This panel closes one side of a tracked pool robot and supports the outer end of its drive pulley. From the robot's centre, with y along the travel, z up from the floor and x outward: the pulley's bearing, 12 mm bore and 8 mm wide, is at y 0, z 140, with its outer face at x 193.5. Frame bosses for 5 mm screws end at x 171 (y ±65, z 127; 9.5 mm across) and x 204.5 (y ±130, z 53). The rollers' 16 mm axle ends lie at y ±165, z 46. The panel also keeps in the guide wheels (y ±65, z 127, outer face at x 190.5), the scrub brush's gear (y 0, z 33, hub end at x 168.3) and two foam side floats (y ±105, z 47, outer end at x 196.5). The casing's side lies behind the panel's upper edge, at about x 167. A hexagon on the motor's shaft carries the pulley's inner end, from x 168 to 180. A 22 mm track from x 168.5 must pass in and out toward both rollers. The track can load the pulley with 270 N at a stall. Sun and chlorinated water; 40,000 a year.

The bearing decides this part. A hollow spigot, 11.98 mm across, slides into its 12 mm bore. Even if it took all 270 N, the 16.5 mm from bearing middle to the panel's wall gives about 14 MPa at its 15 mm root. But a plain 3 mm wall round that root is too weak: the same 4,455 N mm bends it to 3 × 4,455 / (π × 7.5 × 3²), about 63 MPa, and ASA yields at roughly 45; even the 144 N that the spigot may get when the hexagon shares the load makes 34 MPa, too near for repeated stalls. So six ribs 1.8 mm thick and 8 mm high brace the wall's inside, from the spigot out to a radius of 20 mm; under all 270 N that leaves about 24 MPa in the wall at their ends and 30 MPa in the ribs. They stay 4.5 mm clear of the pulley. A chamfered tip helps it in blind, and the shoulder stands 0.8 mm off the bearing so nothing is clamped.

For the spigot to line up, the panel needs its own location. Two sockets fit over the upper frame bosses, one a round 9.75 mm hole and the other a slot 1.2 mm longer, so moulding shrinkage doesn't jam it.

I mould it in ASA for the sun, 3 mm thick, as a shell drawn outward. Screw heads sit in wells, rings inside take the axle ends, and the track leaves through windows edged with a bead. There are four slots near the bottom.

The part in CadQuery (millimetres):

```python
"""Side panel."""

import math
import cadquery as cq

WALL, THIN = 3.0, 2.5
DRAFT, RIB_DRAFT = 1.0, 0.6
WELL_FLOOR = 2.0
ROLLER_Y, ROLLER_Z = 165, 46
PULLEY_Z = 140
GUIDE_Y, GUIDE_Z = 65, 127
TRACK_X = 168.5
FLANGE_X = 191
WHEEL_END = FLANGE_X + THIN
DRIVE_FLOAT = 0.8
SPIGOT_PLAY = 0.02
SPIGOT_RIB_R, SPIGOT_RIB_T, SPIGOT_RIB_H = 20, 1.8, 8  # how far out they reach, thickness, height on the wall
MODULE = 2
PINION_TEETH, IDLER_TEETH, BRUSH_TEETH = 24, 35, 13
IDLER_Z = PULLEY_Z - MODULE * (PINION_TEETH + IDLER_TEETH) / 2
SCRUB_Z = IDLER_Z - MODULE * (IDLER_TEETH + BRUSH_TEETH) / 2
BEARING_BORE = 12
BEARING_W = 8
PLUG_D = 16
TUB_X = 149
ARM_BOX = (86, 124, 24, 70)
PANEL_SKIRT = [(200, 19, 25), (200, 73, 28), (107, 87, 30), (97, 150, 34), (0, 189, 40)]
PANEL_FACE = [(190, 42, 8), (190, 59, 9), (84, 67, 46), (80, 139, 18), (0, 169, 22)]
PANEL_ROWS = [(166, -0.035), (170, -0.03), (174, -0.025), (178, -0.02), (182, -0.015), (186, -0.01), (190, -0.004), (194, 0.01), (197.6, 0.07),
              (200.8, 0.2), (203.4, 0.38), (205.9, 0.58), (208.4, 0.79), (211, 1)]  # x, share of the way from skirt to face
PANEL_LEAN, HOOD_Z, SKIRT_X = 0.05, 101.5, 194
LOW_SCREW_Y, LOW_SCREW_Z, LOW_SEAT, HIGH_SEAT = 130, 53, 206.5, 173
PANEL_SLOTS, PANEL_SLOT_Z = (-106, -35.5, 35.5, 106), 26.5
PANEL_PILOT, PILOT_SLOT = 9.75, 1.2
LABEL, BEAD_W, BEAD_H = (-16.5, 48.5, 45, 61), 3.8, 1  # the label's recess: y from, y to, z from, z to
SIDE, FRONT = "YZ", "XZ"  # sketches in (y, z) and (x, z); FRONT looks along -y


def slope(degrees):
    return math.tan(math.radians(degrees))


def outline(workplane, corners):
    """A closed wire through corners (u, v) or (u, v, radius), drawn on the workplane."""
    points = [cq.Vector(c[0], c[1]) for c in corners]
    for k, (corner, point) in enumerate(zip(corners, points)):
        radius = corner[2] if len(corner) > 2 else 0
        back, on = (points[k - 1] - point).normalized(), (points[(k + 1) % len(points)] - point).normalized()
        half = back.getAngle(on) / 2
        run = radius / math.tan(half)
        start = point + back * run
        workplane = workplane.lineTo(start.x, start.y) if k else workplane.moveTo(start.x, start.y)
        if radius:
            middle = point + (back + on).normalized() * (radius * (1 / math.sin(half) - 1))
            end = point + on * run
            workplane = workplane.threePointArc((middle.x, middle.y), (end.x, end.y))
    return workplane.close()


def inset(corners, gap):
    """The same corners, gap further inside."""
    points, out = [cq.Vector(c[0], c[1]) for c in corners], []
    hand = math.copysign(1, sum(a.cross(b).z for a, b in zip(points, points[1:] + points[:1])))
    for k, (corner, point) in enumerate(zip(corners, points)):
        a, b = (point - points[k - 1]).normalized(), (points[(k + 1) % len(points)] - point).normalized()
        moved = point + cq.Vector(-a.y - b.y, a.x + b.x) * (hand * gap / (1 + a.dot(b)))
        radius = corner[2] if len(corner) > 2 else 0
        out.append((moved.x, moved.y, radius and max(radius - gap * hand * math.copysign(1, a.cross(b).z), 0.3)))
    return out


def both(half):
    """The right half of an outline, from the bottom up, with its mirror image."""
    return [*half, *((-c[0], *c[1:]) for c in reversed(half) if c[0])]


def span(u0, u1, v0, v1, radius=0):
    return [(u0, v0, radius), (u1, v0, radius), (u1, v1, radius), (u0, v1, radius)]


def oblong(w, h, radius=0, u=0, v=0):
    return span(u - w / 2, u + w / 2, v - h / 2, v + h / 2, radius)


def prism(corners, plane, start, end, draft=DRAFT):
    """The outline at start, carried to end and drawn in by the draft."""
    base = outline(cq.Workplane(plane).workplane(offset=start), corners)
    if not draft:
        return base.extrude(end - start)
    return outline(base.workplane(offset=end - start), inset(corners, abs(end - start) * slope(draft))).loft(ruled=True)


def peg(d, y, z, start, end, draft=RIB_DRAFT):
    """A boss or core pin along x, d across at start and drawn in toward end."""
    base, way = cq.Vector(start, y, z), cq.Vector(math.copysign(1, end - start), 0, 0)
    length = abs(end - start)
    if draft:
        return cq.Workplane(obj=cq.Solid.makeCone(d / 2, d / 2 - length * slope(draft), length, base, way))
    return cq.Workplane(obj=cq.Solid.makeCylinder(d / 2, length, base, way))


def lead_in(d, y, z, mouth, floor):
    """A 45 degree chamfer from mouth to floor on a hole d across."""
    return peg(d + 2 * abs(floor - mouth), y, z, mouth, floor, 45)


def panel_outline(share):
    return both([tuple(a + (b - a) * share for a, b in zip(s, f)) for s, f in zip(PANEL_SKIRT, PANEL_FACE)])


def panel_body(depth):
    wires = []
    for k, (x, share) in enumerate(PANEL_ROWS):
        before, after = PANEL_ROWS[max(k - 1, 0)], PANEL_ROWS[min(k + 1, len(PANEL_ROWS) - 1)]
        bevel = math.atan2(21 * (after[1] - before[1]), after[0] - before[0])
        sunk = depth * (1 if share == 1 else math.sin(bevel))
        lean = PANEL_LEAN * min(max((x - 188) / 23, 0), 1)
        plane = cq.Plane(origin=(x - sunk + 100 * lean - (depth > 0 and k == 0), 0, 0), xDir=(0, 1, 0), normal=(1, 0, lean))
        corners = inset(panel_outline(share), depth * (math.tan(bevel / 2) if share == 1 else math.cos(bevel)))
        wires.append(outline(cq.Workplane(plane), corners).val())
    return cq.Workplane(obj=cq.Solid.makeLoft(wires))


def panel_face(z):
    """How far out the panel's flat face lies at that height."""
    return PANEL_ROWS[-1][0] + (100 - z) * PANEL_LEAN


PANEL_SCREWS = [(way * y, z, seat) for y, z, seat in ((GUIDE_Y, GUIDE_Z, HIGH_SEAT), (LOW_SCREW_Y, LOW_SCREW_Z, LOW_SEAT)) for way in (1, -1)]
TRACK_WINDOW = [(168.6, 200), (168.6, HOOD_Z + 0.4), (SKIRT_X, HOOD_Z, 3), (SKIRT_X, 0), (150, 0), (150, 200)]


def make_side_panel():
    flange = prism(inset(panel_outline(0), -3), SIDE, 167, 171)  # flange against the casing
    bead = [(170, HOOD_Z + BEAD_W + 0.3), (SKIRT_X + BEAD_W, HOOD_Z + BEAD_W, 5), (SKIRT_X + BEAD_W, 86), (170, 86)]
    panel = (
        panel_body(0)
        .union(flange)
        .union(panel_body(-BEAD_H).intersect(prism(bead, FRONT, -124, 124, 0)))  # round the track's windows
        .cut(panel_body(WALL))
        .cut(outline(cq.Workplane(FRONT), TRACK_WINDOW).extrude(220, both=True))
    )
    for way in (1, -1):
        panel = panel.cut(prism(oblong(37, 30, 2, way * ROLLER_Y, 12), SIDE, 190, 203))

    # Inside: screw wells, rings that keep the guide wheels, sockets for the axles and the pulley's spigot
    inner = [peg(14.6, y, z, seat - WELL_FLOOR, 216, -RIB_DRAFT) for y, z, seat in PANEL_SCREWS]
    for way in (1, -1):
        inner.append(peg(41, way * GUIDE_Y, GUIDE_Z, FLANGE_X + 0.5, 216, -RIB_DRAFT).cut(peg(37.4, way * GUIDE_Y, GUIDE_Z, FLANGE_X, 217)))
        inner.append(
            peg(PLUG_D + 4.6, way * ROLLER_Y, ROLLER_Z, 199.5, 216, -RIB_DRAFT)
            .cut(peg(PLUG_D + 0.6, way * ROLLER_Y, ROLLER_Z, 199, 217))
            .cut(lead_in(PLUG_D + 0.5, way * ROLLER_Y, ROLLER_Z, 199.4, 200.4))
        )
        inner.append(prism(oblong(22, 1.6, 0, way * sum(ARM_BOX[:2]) / 2, 50), SIDE, TUB_X + 47.6, 216, -RIB_DRAFT))  # keeps the side float in

    boss = HIGH_SEAT - WELL_FLOOR  # the frame's bosses pilot the panel, one in a hole and one in a slot
    inner.append(
        peg(14.6, GUIDE_Y, GUIDE_Z, boss, boss - 3)
        .cut(peg(PANEL_PILOT, GUIDE_Y, GUIDE_Z, boss, boss - 3, 0))
        .cut(lead_in(PANEL_PILOT - 0.05, GUIDE_Y, GUIDE_Z, boss - 3, boss - 2))
    )
    slot = oblong(PANEL_PILOT + PILOT_SLOT, PANEL_PILOT, 4.6, -GUIDE_Y, GUIDE_Z)
    inner.append(
        peg(14.6, -GUIDE_Y, GUIDE_Z, boss, boss - 3)
        .cut(prism(slot, SIDE, boss, boss - 3, 0))
        .cut(prism(inset(slot, -0.6), SIDE, boss - 3, boss - 2.3, 45))
    )

    r, tip, shoulder = (BEARING_BORE - SPIGOT_PLAY) / 2, WHEEL_END - BEARING_W, WHEEL_END + DRIVE_FLOAT
    spigot = [(tip, 3.7), (tip, r - 1), (tip + 1.5, r), (shoulder, r), (shoulder, 7.4), (216, 7.65), (216, 3.35)]
    inner.append(cq.Workplane("XY", origin=(0, 0, PULLEY_Z)).polyline(spigot).close().revolve(360, (0, 0, 0), (1, 0, 0)))
    rib = prism(span(6, SPIGOT_RIB_R, -SPIGOT_RIB_T / 2, SPIGOT_RIB_T / 2), SIDE, panel_face(PULLEY_Z) - WALL - SPIGOT_RIB_H, 216, -RIB_DRAFT)
    inner += [rib.rotate((0, 0, 0), (1, 0, 0), 60 * k).translate((0, 0, PULLEY_Z)) for k in range(6)]  # brace the wall round the spigot's root
    inner.append(peg(19, 0, SCRUB_Z, TRACK_X + 0.5, 216, -RIB_DRAFT).cut(peg(15.4, 0, SCRUB_Z, TRACK_X, 217)))  # keeps the brush gear in

    middle = panel_body(WALL / 2)
    panel = panel.union(cq.Workplane().newObject([feature.intersect(middle).val() for feature in inner]))

    for y, z, seat in PANEL_SCREWS:
        panel = (
            panel.cut(peg(10.2, y, z, seat, 218, -RIB_DRAFT))
            .cut(peg(5.8, y, z, seat - 4, seat + 1, 0))
        )
    for y in PANEL_SLOTS:
        panel = panel.cut(prism(oblong(13, 4, 0, y, PANEL_SLOT_Z), SIDE, 196, 215, -DRAFT))
    for y, z, seat in PANEL_SCREWS:
        panel = panel.cut(lead_in(10.8 if seat == HIGH_SEAT else 10.2, y, z, panel_face(z) + 1, panel_face(z) - 0.8))
    label = [(panel_face(z) - 0.3, z) for z in LABEL[2:]] + [(220, z) for z in LABEL[:1:-1]]
    return panel.cut(prism(label, FRONT, -LABEL[1], -LABEL[0], 0))


result = make_side_panel()
```
